We need the rear wall of the hood over a vertical axis's motor. It rides on the head and carries no load beyond a knock from a hand.

Take y back from the motor's axis and z up from the head's underside. The hood's side panels leave 84 mm between them. A motor plate lies at z 206 to 214; its rear edge is at y 32, with M3 threads at x ±10, z 210. A top plate lies at z 296 to 304; its rear edge is at y 126.5, with M3 threads at x ±10, z 300.

The motor's body reaches y 28.5, and its cable outlet y 42 between z 249 and 269. Behind the head, from y 80 on, a drag chain runs underneath with its top at z 217.5, and nothing may touch it. Make 300 a year.

The two plates end 94.5 mm apart in depth, so the wall must step back between them. A single strip of 1.5 mm 5052-H32 with two right-angle bends does this. The alloy bends well at an inside radius equal to its thickness. It is laser-cut, bent, tumbled and anodised.

The lower leg stands against the motor plate from z 206. The step lies at z 233, which is 15.5 mm above the chain and 14.5 mm below the motor's cable outlet, measured from the sheet's upper face. The upper leg then rises behind the top plate to z 304.

At 83.4 mm wide, it has 0.3 mm of play to each side panel. Two 3.4 mm holes in each leg meet the plates' threads. Nothing pulls on the wall, so four M3 screws and the bends' own stiffness are enough.

The part in build123d (millimetres):

```python
"""Hood back."""

import math
from build123d import *

RIGHT = Vector(1, 0, 0)
FRONT = Vector(0, -1, 0)
UP = Vector(0, 0, 1)
BOTH = (-1, 1)
CLEARANCE = {3: 3.4, 4: 4.5, 5: 5.5, 6: 6.6, 8: 9}
z_half = 44
z_plate = 8
z_bed_top = 206
z_top = 304
hood_thick, hood_rear, hood_step, hood_sill = 2, 128, 33.5, 233


def at_x(x):
    """The plane across X; a sketch on it has y to the right and z up."""
    return Plane.YZ.offset(x)


def facing(point, way):
    return Plane(tuple(point), z_dir=way).location


def outline(*corners):
    """A face through corners (x, y) or (x, y, radius)."""
    points, runs = [Vector(c[0], c[1]) for c in corners], []
    for k, corner in enumerate(corners):
        here = points[k]
        back, on = (points[k - 1] - here).normalized(), (points[(k + 1) % len(points)] - here).normalized()
        radius, half = (corner[2] if len(corner) > 2 else 0), math.radians(back.get_angle(on)) / 2
        leg = radius / math.tan(half)
        runs.append((here + back * leg, here + (back + on).normalized() * (radius / math.sin(half) - radius), here + on * leg) if radius else (here,))
    edges = []
    for run, after in zip(runs, runs[1:] + runs[:1]):
        if len(run) == 3:
            edges.append(Edge.make_three_point_arc(*run))
        if (after[0] - run[-1]).length > 1e-6:
            edges.append(Edge.make_line(run[-1], after[0]))
    face = Face(Wire(edges))
    return face if face.normal_at().Z > 0 else -face


def folded(thick, radius, *line):
    """The section of sheet that is bent along the line and lies on its left."""
    points = [Vector(*p) for p in line]
    lefts = [UP.cross((b - a).normalized()) for a, b in zip(points, points[1:])]
    near, far = [line[0]], [tuple(points[0] + lefts[0] * thick)[:2]]
    for point, before, after in zip(points[1:], lefts, lefts[1:]):
        turns_left, mitre = before.cross(after).Z > 0, point + (before + after) * (thick / (1 + before.dot(after)))
        near.append((point.X, point.Y, radius + thick * turns_left))
        far.append((mitre.X, mitre.Y, radius + thick * (not turns_left)))
    return outline(*near, line[-1], tuple(points[-1] + lefts[-1] * thick)[:2], *reversed(far))


def profile(*corners):
    """A half section (radius, z) to be revolved about Z."""
    return Plane.XZ * outline(*corners)


def drill(points, into, *wall):
    """Holes at the points, whose wall runs through (diameter, depth)."""
    tool = Solid.revolve(profile((0, 0), *((d / 2, -depth) for d, depth in wall), (0, -wall[-1][1])), 360, Axis.Z)
    with Locations(*(facing(point, -into) for point in points)):
        add(tool, mode=Mode.SUBTRACT)


def holes(d, points, into, depth):
    drill(points, into, (d, 0), (d, depth))


def cleared(size, points, into, depth):
    holes(CLEARANCE[size], points, into, depth)


z_inner = z_half - hood_thick
motor_deck = z_bed_top + z_plate
hood_back_thick, hood_back_screws = 1.5, 10
hood_back_holes = [(s * hood_back_screws, y, z - z_plate / 2) for y, z in ((hood_step, motor_deck), (hood_rear, z_top)) for s in BOTH]

t = hood_back_thick
with BuildPart() as back:
    extrude(at_x(-z_inner + 0.3) * folded(t, t, (hood_step, z_bed_top), (hood_step, hood_sill), (hood_rear, hood_sill), (hood_rear, z_top)), 2 * z_inner - 0.6, RIGHT)
    cleared(3, hood_back_holes, FRONT, t)

result = back.part
```
